Between a stiff thigh cuff and the wearer's leg, a soft layer is missing.

The cuff helps to swing the thigh and presses with up to 40 N, over and over, for hours. Dimensions are from the thigh's axis, with angles from its front and heights from the cuff's mid-height:
- a strap 55 mm wide goes round the thigh; its inner face lies at radius 72.3 mm;
- behind it is the cuff's shell, which reaches 50° to each side. It is 82 mm high in front and narrows to 50 mm at its ends;
- four rivet heads, 10 mm across, stand 0.9 mm proud of the strap at ±35° and ±14 mm high;
- the back of a press stud, 11 mm across, stands 0.8 mm proud of the strap's inner face at 65° on the thigh's inner side, at mid-height.

No hard edge or rivet may be felt. Thighs measure up to 58 cm round, so the layer must give. It is worn over trousers, with sweat, from -10 to 45 °C. The need is 1,600 a year.

Foam 6 mm thick covers the 0.9 mm rivet heads with 5 mm to spare and gives to thighs of other sizes. It is cut flat with a steel-rule die and takes the thigh's curve when it is bonded to the strap. A moulded, curved pad would need a tool and gain nothing, since the strap already sets the curve.

The outline follows the shell but is larger where the shell is bare. In front it is 88 mm high, 3 mm past the shell above and below, so the shell's edge can't press into the leg. Toward the ends it narrows to 56 mm.

At that height it runs on to 73° on each side. The 55 mm strap already covers the shell's 50 mm ends, but only with 1.2 mm of webbing. This isn't enough: a pad that ended at 48° would stop about 2 mm short of the shell's hard ends, where a thick thigh bears hardest, and 21° short of the far edge of the press stud's back, so both could be felt. At 73° it covers both, and passes the stud's back by about 4.5 mm. All outer corners are well rounded, so they don't peel or rub.

The area at mid-thickness is about 12,800 mm², or 10,200 mm² as seen from the front, along the thrust, so 40 N makes only about 4 kPa on the thigh.

The part in build123d (millimetres):

```python
"""Cuff pad. The origin is the cuff's pivot, 90 ahead of the thigh's axis and 12 above the cuff's mid-height; x runs forward and y up the thigh."""

from build123d import *

THIGH_R, THIGH_BACK, CUFF_DROP = 73.5, 90, 12  # over the strap; its middle lies behind and below the pivot
CUFF_SPAN = 112
CUFF_H = 82
CUFF_WING_H = 50
CUFF_PAD_T = 6
CUFF_PAD_END, CUFF_PAD_WING_L = 73, 40  # end: degrees to each side; a wing's length includes its overlap with the front
THIGH_STRAP = (55, 1.2)
CUT = Mode.SUBTRACT


def outline(corners):
    """A sketch through corners (x, y) or (x, y, radius)."""
    with BuildSketch() as sketch:
        Polygon(*[corner[:2] for corner in corners], align=None)
        for x, y, *radius in corners:
            if radius:
                fillet(sketch.vertices().sort_by_distance((x, y, 0))[0], radius[0])
    return sketch.sketch


def round_thigh(inner, outer):
    """The front half of a tube about the thigh."""
    with BuildPart() as tube:
        with BuildSketch(Plane.XZ):
            with Locations((-THIGH_BACK, 0)):
                Circle(outer)
                if inner:
                    Circle(inner, mode=CUT)
                Rectangle(2 * outer, 3 * outer, align=(Align.MAX, Align.CENTER), mode=CUT)
        extrude(amount=CUFF_H, both=True)
    return tube.part


def cuff_outline(more=0.0, span=CUFF_SPAN):
    """Seen from the front: x up the thigh, y across it."""
    half = [(CUFF_H / 2 + more, span / 4, 24), (CUFF_WING_H / 2 + more, span / 2, 10)]
    side = half + [(-x, y, r) for x, y, r in half[::-1]]
    return outline([(x - CUFF_DROP, y, r) for x, y, r in side + [(x, -y, r) for x, y, r in side[::-1]]])


CUFF_PAD_R, CUFF_PAD_OUTLINE = THIGH_R - THIGH_STRAP[1] - 0.05, dict(more=3, span=200)  # as it is thrown from the thigh's axis on the pivot's plane

far = Plane.YZ * cuff_outline(**CUFF_PAD_OUTLINE)
near = far.transform_geometry(Matrix([[1, 0, 0, -0.9 * THIGH_BACK], [0, 1, 0, 0], [0, 0, 0.1, 0], [0, 0, 0, 1]]))
with BuildPart() as pad:
    loft([near.face(), far.transform_geometry(Matrix()).face()], ruled=True)
    for way in (-1, 1):  # wings, over the shell's hard ends and the press stud's back
        with BuildSketch(Plane(Pos(-THIGH_BACK, -CUFF_DROP, 0) * Rot(0, 90 + way * CUFF_PAD_END, 0)).offset(THIGH_R / 2)):
            with Locations((-way * CUFF_PAD_WING_L / 2, 0)):
                RectangleRounded(CUFF_PAD_WING_L, CUFF_WING_H + 2 * CUFF_PAD_OUTLINE["more"], 10)
        extrude(amount=THIGH_R / 2)
    add(round_thigh(CUFF_PAD_R - CUFF_PAD_T, CUFF_PAD_R), mode=Mode.INTERSECT)

result = pad.part
```
